Cams and spacers are threaded onto the hexagon cam shaft of an air circuit breaker, 12 mm across flats, between two ball bearings whose inner rings face each other 45 mm apart. The other pieces fill 42.3 mm of that, and this part takes up the rest at the left end, between a cam's face 19.8 mm from the middle plane and the inner ring at 22.5 mm, which reaches from 17 to 21 mm in diameter. A steel sleeve carries the inner ring on the hexagon, fills its bore and ends flush with it. This part turns with the shaft and carries no torque, but the row must never be pinched between the bearings, which sit in two separate frames; one is needed per breaker, 4,000 a year.

This ring sets the end play of the whole row, so its length is the size that counts. The gap is 2.7 mm on the drawing, but the errors of the cams, spacers and frames move it, and no single length suits every breaker. The bearings' flanges lie on the outer faces of the frames, so two 3 mm sheets that are each 0.15 mm thin, as ordinary sheet may be, cut the gap to 2.4 mm, and a 2.5 mm ring would be pinched by 0.1 mm and press the two bearings apart. So I make the ring in a set from 2 to 3 mm in steps of 0.1 mm, and the longest that leaves at least 0.2 mm goes in. The sheets alone move the gap between 2.4 and 3 mm; the set serves gaps from 2.2 to 3.2 mm, which leaves 0.2 mm either way for the other errors. The program picks the ring for the gap it is given: for the drawn 2.7 mm that is the 2.5 mm ring.

The gap is measured in each breaker with the frames screwed together and the left bearing still out. With the row pushed to the right, the depth from the left frame's outer face to the cam's face is 8.2 mm on the drawing; the bearing and its sleeve, which are measured too, take 5.5 mm of it behind the flange. The ring then slips over the shaft's end through the bearing's 30 mm hole, and the bearing is pressed in after it, with its sleeve.

Since it drives nothing, it needs no hexagon. A plain 14 mm bore passes over the shaft's corners, which measure 13.9 mm, and saves a broaching operation.

The outside is 18 mm. That gives a 2 mm wall and keeps the ring inside the inner ring's 21 mm, so it cannot rub on the standing part of the bearing. Inside its chamfer the end is flat only out to 17.4 mm, so it bears on the end of the bearing's sleeve and hardly on the inner ring. Both outer edges have 0.3 mm chamfers.

It is turned and drilled from free-cutting bar, which is strong enough for a piece that only keeps distance, and zinc-plated against rust.

CAD program (build123d, mm):

```python
"""End spacer. z runs from the cam's face, 19.8 left of the middle plane, toward the left bearing."""

from build123d import *

ADD = Mode.ADD
FRAME_X = 25
FRAME_T = 3
FRAME_OUT = FRAME_X + FRAME_T
CAM_T = 4.8
OVER_HEX = 14
SLEEVE_D = 18
BEARING_W = 7
BEARING_FLANGE = (32.5, 1.5)
BEARING_X = FRAME_OUT + BEARING_FLANGE[1] - BEARING_W
CHARGING_CAM_X = 15
END_SPACER, END_FLOAT = BEARING_X - CHARGING_CAM_X - CAM_T, 0.2  # the gap on the drawing; the least play
LENGTHS = [k / 10 for k in range(20, 31)]  # the set of rings


def outline(*corners):
    """A face through corners (x, y); a corner (x, y, r) is rounded."""
    corners = [(c.X, c.Y) if isinstance(c, Vector) else c for c in corners]
    if sum(a[0] * b[1] - a[1] * b[0] for a, b in zip(corners, corners[1:] + corners[:1])) < 0:
        corners.reverse()
    with BuildSketch() as sketch:
        Polygon(*[c[:2] for c in corners], align=None)
        for x, y, r in (c for c in corners if len(c) == 3 and c[2]):
            fillet(sketch.vertices().sort_by_distance((x, y, 0))[0], r)
    return sketch.face()


def spun(*corners, mode=ADD):
    """In a part: revolves the half section (radius, z) about z."""
    return revolve(Plane.XZ * outline(*corners), Axis.Z, mode=mode)


def stepped(start, *steps, bore=0, edge=0.4):
    """In a part: a turned bar along z from start, in steps (diameter, end), with both ends chamfered."""
    ends = [start] + [z for _, z in steps]
    rim = [(d / 2, z) for (d, _), a, b in zip(steps, ends, ends[1:]) for z in (a, b)]
    (r0, z0), (r1, z1) = rim[0], rim[-1]
    return spun((bore / 2, z0), (r0 - edge, z0), (r0, z0 + edge), *rim[1:-1], (r1, z1 - edge), (r1 - edge, z1), (bore / 2, z1))


bore = OVER_HEX
outside = SLEEVE_D
gap = END_SPACER  # put the gap measured in a breaker here to draw its ring
length = max(size for size in LENGTHS if size < gap - END_FLOAT + 0.001)  # the longest that leaves the play

with BuildPart() as part:
    stepped(0, (outside, length), bore=bore, edge=0.3)

result = part.part
```
